Above the axial pump of a pool robot, the water needs a close-fitting pipe and must leave without spinning. Datum: the mounting plane, on the pump's axis; z up, mm.

- Impeller: 60 across, hub 22. The blades sweep z 1.7 to 16.3; the hub's screw ends at z 23.2.
- Speed and flow: 2,800 rpm, one way, 14.5 m³/h; torque 0.22 N m. The impeller has four blades.
- Mounting: four posts with pilot holes for 3.5 mm screws, on a 79 circle at 45° to the robot's length.
- Lid: a collar of 68 bore comes down round the guide's top, from z 47 upward. The guide may reach z 51.
- Intake: open from below, between guard bars.
- Lid open: the guide's top lies bare, and must keep fingers, children's too, off the blades.
- Pool water with fine sand.
- 30,000 a year.

Nothing here is highly loaded, so unfilled PP is enough. Injection moulding forms pipe, hub, vanes and ring in one piece, with the core drawn from below.

The bore is 63 mm where the blades begin and narrows slightly upward for draft. That leaves about 1.4 mm round the blade tips, room for sand and for scatter in the mountings. The wall is 2.5 mm thick.

Eleven vanes, each 27 mm high and 2.5 mm thick, stop the swirl. Eleven and four share no factor, so only one blade passes a vane at a time. The vanes start at z 24, clear of the screw, and hold a hollow hub of 22 mm that continues the impeller's own.

Alone, the vanes do not keep every finger out. Their gaps are 15 mm wide at the pipe and pass a round finger of up to 11.7 mm, and the blades turn only 35 mm below the guide's top. So a ring of 42 mm inside and 46 mm outside diameter, 10 mm high, joins the vanes at their top. It leaves gaps of about 8 mm, too narrow for a child's finger of 8.6 mm, and the same core forms it.

The pipe ends at z 51, inside the lid's collar by 4 mm. Its top edge is tapered, so the lid finds it while closing. Four ears, 3 mm thick, take the screws.

CAD program (CadQuery, mm):

```python
"""Flow guide."""

import math
import cadquery as cq

FINE_DRAFT = 0.6
CLEAR = {2.9: 3.2, 3.5: 3.9, 4.2: 4.6}
IMPELLER_HUB = 22
GUIDE_Z = 226
GUIDE_TOP = 277
GUIDE_BORE = 63
GUIDE_VANES = 11
GUIDE_PCD = 79
GUIDE_EARS = 45
GUIDE_LAP = 4
GUIDE_RING = (21, 23, 10)  # inner and outer radius at the top, and height


def lean(height, draft=FINE_DRAFT):
    return abs(height) * math.tan(math.radians(draft))


def turned(*profile):
    """The body of a (radius, height) profile round z."""
    return cq.Workplane("XZ").polyline(profile).close().revolve(360, (0, 0, 0), (0, 1, 0))


high, r, outer = GUIDE_TOP - GUIDE_Z, GUIDE_BORE / 2, GUIDE_BORE / 2 + 2.5
guide = turned((0, 0), (outer, 0), (outer - lean(high), high - GUIDE_LAP - 0.5), (r + 0.7, high), (0, high))  # its tapered top finds the lid's collar
ears = cq.Workplane("XY").polarArray(GUIDE_PCD / 2 - 3, GUIDE_EARS, 360, 4).slot2D(6 + 9, 9).extrude(3)
guide = guide.union(ears)
guide = guide.cut(turned((0, 0), (r + 0.9, 0), (r, 2), (r - lean(high), high), (0, high)))

# vanes that take the swirl out of the jet
top = cq.Workplane("XY", origin=(0, 0, high))
hub = top.circle(IMPELLER_HUB / 2).extrude(-27, taper=FINE_DRAFT)
vanes = (
    cq.Workplane("XY", origin=(0, 0, high))
    .polarArray((r + IMPELLER_HUB / 2) / 2 - 0.3, 0, 360, GUIDE_VANES)
    .rect(r - IMPELLER_HUB / 2 + 1.4, 2.5)
    .extrude(-27, taper=FINE_DRAFT)
)
guide = guide.union(hub).union(vanes)

near, far, deep = GUIDE_RING  # it parts the vanes' gaps, to keep fingers out
guide = guide.union(turned((near, high), (far, high), (far - lean(deep), high - deep), (near + lean(deep), high - deep)))

bore = cq.Workplane("XY", origin=(0, 0, high - 27)).circle((IMPELLER_HUB - 4.6) / 2).extrude(24.6, taper=FINE_DRAFT)
holes = cq.Workplane("XY").polarArray(GUIDE_PCD / 2, GUIDE_EARS, 360, 4).circle(CLEAR[3.5] / 2).extrude(3)
guide = guide.cut(bore).cut(holes)

result = guide
```
